- End piece of a lift shaft in a bench cart: it turns an eccentric that raises the load by half a turn in 2 s.
- Datum: the middle of the pinned coupling that joins it to the long shaft. The coupling is 110 mm long, bore 35 mm, with a 12 mm cross pin at 27.5.
- Two pillow blocks, bore 35, are centred at 266 and 485; the outer one's ring ends at 510.
- Keyed hubs, keys 10 x 8 to DIN 6885: gearmotor at 63 to 182, chain sprocket at 305 to 363, eccentric at 395 to 439. All keys lie in one line.
- A wall stands at 555.
- Loads: 12.1 kN across the shaft at 425, without torque; at other times 490 N·m from the gearmotor, and 750 N·m at its peak.
- Only one of the four carries the gearmotor and two carry sprockets, but spares should be one type. 48 a year.

Bearings, hubs and coupling all have a 35 mm bore, so a plain bar without shoulders lets each of them slide on from the end. I take bright C45 bar, face and chamfer it to 515 mm on the lathe, and mill the keyways. Zinc plating protects it.

The worst bending lies under the eccentric: 12.1 kN x 159 x 60 / 219 = 527 N·m. With the keyway cut away, that gives about 148 MPa, which C45 carries easily.

Three keyways, 5 mm deep, take keys of 70, 56 and 40 mm. The longest is at the gearmotor: at the peak, 750 N·m / 17.5 mm = 42.9 kN, over 60 x 3 mm of key flank, is 238 MPa, still well below the 400 MPa or so at which bright C45 yields. All three lie in line with the coupling pin's hole, so the eccentrics at a shaft's two ends are in phase once both stubs' keyways face the same way. The pin also goes in with a stub half a turn out, so the fitter must look at the keyways before driving it. Each stub gets all of them, so any stub fits any place. A 12 mm cross hole takes the coupling's pin.

The model, in OpenSCAD:

```openscad
// Lift stub.

$fn = 96;

SHAFT_D = 35;
KEY = [10, 8, 5];
KEY_GRIP = 0.03;
COUPLING = [55, 110, 12];
CHAIN_Y = 1300;
LIFT_STUB_START = 945;
LIFT_STUB_END = 1460;
LIFT_GEAR_Y = 1072;
LANE_Y = 1370;
SEATS = [[LIFT_GEAR_Y, 70], [CHAIN_Y - 21, 56], [LANE_Y - 8, 40]];
eps = 0.01;

module slot(length, width) {
    hull()
        for (side = [-1, 1])
            translate([0, side * (length - width) / 2])
                circle(d = width);
}

module stub_profile(d, length) {
    polygon([
        [0, 0], [d / 2 - 1, 0], [d / 2, 1],
        [d / 2, length - 1], [d / 2 - 1, length], [0, length]
    ]);
}

module make_stub(d, key, start, end, seats, coupling) {
    difference() {
        rotate_extrude()
            stub_profile(d, end - start);

        for (seat = seats)
            translate([d / 2 - key[2], 0, seat[0] - start])
                rotate([90, 0, 90])
                    linear_extrude(key[2] + eps)
                        slot(seat[1], key[0] - KEY_GRIP);

        translate([0, 0, coupling[1] / 4])
            rotate([0, 90, 0])
                cylinder(d = coupling[2], h = d + 2 * eps, center = true);
    }
}

make_stub(SHAFT_D, KEY, LIFT_STUB_START, LIFT_STUB_END, SEATS, COUPLING);
```
